- Sits between a nut and a slotted clamp arm, once above and once below, so that the spindle can be clamped anywhere along the slot.
- Datum: spindle axis; the washer's bearing face is z = 0 (mm).
- Spindle: M5. Nut: 8 across flats, tightened with a spanner.
- Arm: two legs, each 1.9 thick, with a 5.3 slot between them and outer faces 9.1 apart. The legs are 8 deep, and the opposite washer needs half of that depth.
- It must not turn with the nut, and must slide along the arm when the nut is loose.
- Load: up to 490 N from the spindle, plus the nut's clamping force.
- Indoor dust and oil mist; 12,000 a year.

Under a bare nut, each leg would be touched over only (8 − 5.3) / 2 = 1.35 mm of its 1.9 mm thickness. A washer that spans both legs should bear on more of each, over its whole length. With a flat underside only 8.6 mm wide, it does not: the bends begin 0.25 mm inside the arm's outer faces and ride on the legs' square edges, which hold the flat 0.62 − √(0.62² − 0.25²) = 0.05 mm off the arm. The washer can also sit 0.3 mm off centre: 0.15 mm on the spindle, and 0.15 mm with the spindle in the slot. The flat (`SADDLE_FLAT`) is therefore 9.8 mm wide, just over 9.1 + 2 × 0.3 = 9.7 mm, and the washer bears on the full 1.9 mm of each leg.

To stop it turning, a lip is folded down each side of the arm. With this flat, lips 1.3 mm long that lean in by 5° end 0.85 mm from the legs and let the washer turn by about 11°, which brings its bends back onto the edges at two corners. The lips are therefore 2 mm long and lean in by 20°. They end 0.35 + 0.62 cos 20° − 2 sin 20° = 0.25 mm from the legs, where the bends begin at 0.35 mm: loose enough to slide, and close enough to stop the washer within a turn of about 4°, before the bends reach the edges. They reach about 3.1 mm down, within the 4 mm that each of the two washers has.

The material is 1.21 mm DC01, soft enough for the 0.62 mm inside bend radius. A die pierces the 5.3 mm hole, blanks the outline with that hole as its pilot, and the lips are then folded: first square, then in by 20° over a dovetailed former, from which the washer slides off endways. The washer is 8.2 mm long along the arm. Tumbling takes off the burrs, and zinc plating follows.

The model, in CadQuery:

```python
"""Saddle washer. A washer that bears on z = 0, with a lip down each side of the arm."""

from math import cos, radians, sin
import cadquery as cq

SADDLE_T, SADDLE_BEND_R = 1.21, 0.62  # 18 gauge
SADDLE_L, SADDLE_FLAT, SADDLE_HOLE, SADDLE_CORNER_R = 8.2, 9.8, 5.3, 0.8  # the flat keeps the bends off the arm's edges, 9.1 apart
SADDLE_LIP, SADDLE_LIP_ANGLE = 2, 110  # turned in to key on the arm's sides before the bends reach its edges


def polar(start, length, angle):
    return start[0] + length * cos(radians(angle)), start[1] + length * sin(radians(angle))


centre = (SADDLE_FLAT / 2, -SADDLE_BEND_R)
outer_r = SADDLE_BEND_R + SADDLE_T
middle, end = 90 - SADDLE_LIP_ANGLE / 2, 90 - SADDLE_LIP_ANGLE
inner, outer = polar(centre, SADDLE_BEND_R, end), polar(centre, outer_r, end)

saddle = (
    cq.Workplane("YZ")
    .moveTo(0, SADDLE_T)
    .lineTo(SADDLE_FLAT / 2, SADDLE_T)
    .threePointArc(polar(centre, outer_r, middle), outer)
    .lineTo(*polar(outer, SADDLE_LIP, -SADDLE_LIP_ANGLE))
    .lineTo(*polar(inner, SADDLE_LIP, -SADDLE_LIP_ANGLE))
    .lineTo(*inner)
    .threePointArc(polar(centre, SADDLE_BEND_R, middle), (SADDLE_FLAT / 2, 0))
    .lineTo(0, 0)
    .close()
    .extrude(SADDLE_L / 2, both=True)
    .faces("<Z")
    .edges("<X or >X")
    .fillet(SADDLE_CORNER_R)
    .mirror("XZ", union=True)
    .faces(">Z")
    .workplane(origin=(0, 0, 0))
    .hole(SADDLE_HOLE)
)

result = saddle
```
